All eight strings of a kite-shaped dulcimer are anchored by this part. Distances run from the tail along the centreline.

- It lies on a 3 mm top whose edges spread 29 degrees each side from -5.5 mm, with the point where they would meet rounded 5 mm.
- Under the top is a solid wood block from 14 to 80 mm, 7.5 mm wide at its narrow end and 79 mm at the other.
- The strings are 0.36 to 0.76 mm thick, with ball ends 4 mm across and 3 mm long. They must be replaceable from above.
- They run to a bridge at 199.5 mm, where they rest 17.6 mm above the top, and should bend 5 to 8 degrees over it. The sounding part slopes 0.5 degrees.
- Pull: 800 N permanently, 1,200 N without letting go.
- In full view; 40 a year.

A low anchor gives the bend at the bridge, so the strings leave 4.5 mm above the top, which makes it 6.4 degrees. I rout the part from 10 mm rosewood, with its sides 1.5 mm inside the top's edges and a curved front at 72 mm.

Behind the front stands a bar 15 mm thick with eight 2 mm holes at 6.8 mm pitch. The balls bear on its back, in a hollow open above for threading. The hollow's floor is 2.5 mm thick, so a ball lies level with its hole.

Glue covers about 2,800 mm², or 0.43 MPa in average shear at 1,200 N. Three countersunk 3 mm screws into the block back it up. The front two pass midway between string holes with 0.8 mm of wood on each side, so drilling must be accurate. Pearl dots in 6.5 mm seats hide the heads. The upper edges are rounded 2 mm.

CAD program (OpenSCAD, mm):

```openscad
// Tailpiece.

$fn = 96;
eps = 0.01;

TIP_Y = -5.5;
TIP_ANGLE = 29;
TAILPIECE_T = 10;
TAILPIECE_INSET = 1.5;
TAILPIECE_TIP_R = 4;
TAILPIECE_CORNER_R = 2.5;
TAILPIECE_EDGE_R = 2;
BAR_Y = 72;
BAR_R = 92;
BAR_W = 15;
SCOOP_Y = 49.5;
SCOOP_Z = 2.5;
SCOOP_R = 9;
SCOOP_SWEEP = 120;
SCOOP_ANGLE = 40;  // part of the sweep that spans the tailpiece
DOTS = [[-20.4, 60.5], [20.4, 60.5], [0, 34]];
DOT_T = 1.5;
DOT_SEAT_D = 6.5;
TAIL_SCREW_D = 3;
TAIL_SCREW_HOLE = 3.2;
TAIL_SCREW_Z = TAILPIECE_T - DOT_T - 0.5;  // the heads lie clear under the dots
ANCHOR_PITCH = 6.8;
ANCHOR_Z = 4.5;
ANCHOR_D = 2;  // string holes through the bar
ANCHOR_XS = [for (i = [0:7]) (i - 3.5) * ANCHOR_PITCH];

module tailpiece_outline() {
    apex = TIP_Y + TAILPIECE_INSET / sin(TIP_ANGLE);
    half_w = BAR_R * tan(TIP_ANGLE);
    hull() {
        // the bar end, with its two rounded corners
        intersection() {
            offset(r = TAILPIECE_CORNER_R)
                offset(delta = -TAILPIECE_CORNER_R)
                    intersection() {
                        translate([0, BAR_Y - BAR_R])
                            circle(r = BAR_R, $fn = 360);
                        polygon([[0, apex], [half_w, apex + BAR_R], [-half_w, apex + BAR_R]]);
                    }
            translate([-BAR_R, BAR_Y / 2])
                square([2 * BAR_R, BAR_Y]);
        }
        // the rounded tip
        translate([0, apex + TAILPIECE_TIP_R / sin(TIP_ANGLE)])
            circle(r = TAILPIECE_TIP_R);
    }
}

module tailpiece_blank() {
    hull() {
        linear_extrude(TAILPIECE_T - TAILPIECE_EDGE_R)
            tailpiece_outline();
        // rounded top edge
        for (a = [3.75:3.75:90])
            translate([0, 0, TAILPIECE_T - TAILPIECE_EDGE_R * (1 - sin(a)) - eps])
                linear_extrude(eps)
                    offset(delta = -TAILPIECE_EDGE_R * (1 - cos(a)))
                        tailpiece_outline();
    }
}

// the hollow behind the bar, where the ball ends lie
module scoop() {
    intersection() {
        translate([0, SCOOP_Y + SCOOP_SWEEP, SCOOP_Z])
            rotate([0, 0, -90 - SCOOP_ANGLE / 2])
                rotate_extrude(angle = SCOOP_ANGLE, $fn = 360)
                    hull() {
                        square([SCOOP_SWEEP, 2 * SCOOP_R]);
                        translate([SCOOP_SWEEP, SCOOP_R])
                            circle(r = SCOOP_R, $fn = 96);
                        translate([0, SCOOP_R])
                            square([SCOOP_SWEEP + SCOOP_R, SCOOP_R]);
                    }
        translate([0, BAR_Y - BAR_R, 0])
            cylinder(r = BAR_R - BAR_W, h = 2 * TAILPIECE_T, $fn = 360);
    }
}

module anchors() {
    for (x = ANCHOR_XS)
        translate([x, BAR_Y + eps, ANCHOR_Z])
            rotate([90, 0, 0])
                cylinder(d = ANCHOR_D, h = BAR_Y - SCOOP_Y + eps);
}

// dot seats, with room for the screw heads below them
module dot_seat() {
    hole_r = TAIL_SCREW_HOLE / 2;
    rotate_extrude()
        polygon([
            [0, -eps],
            [hole_r, -eps],
            [hole_r, TAIL_SCREW_Z - (TAIL_SCREW_D - hole_r)],
            [TAIL_SCREW_D, TAIL_SCREW_Z],
            [TAIL_SCREW_D, TAILPIECE_T - DOT_T],
            [DOT_SEAT_D / 2, TAILPIECE_T - DOT_T],
            [DOT_SEAT_D / 2, TAILPIECE_T + eps],
            [0, TAILPIECE_T + eps]
        ]);
}

module tailpiece() {
    difference() {
        tailpiece_blank();
        scoop();
        for (p = DOTS)
            translate(p)
                dot_seat();
        anchors();
    }
}

tailpiece();
```
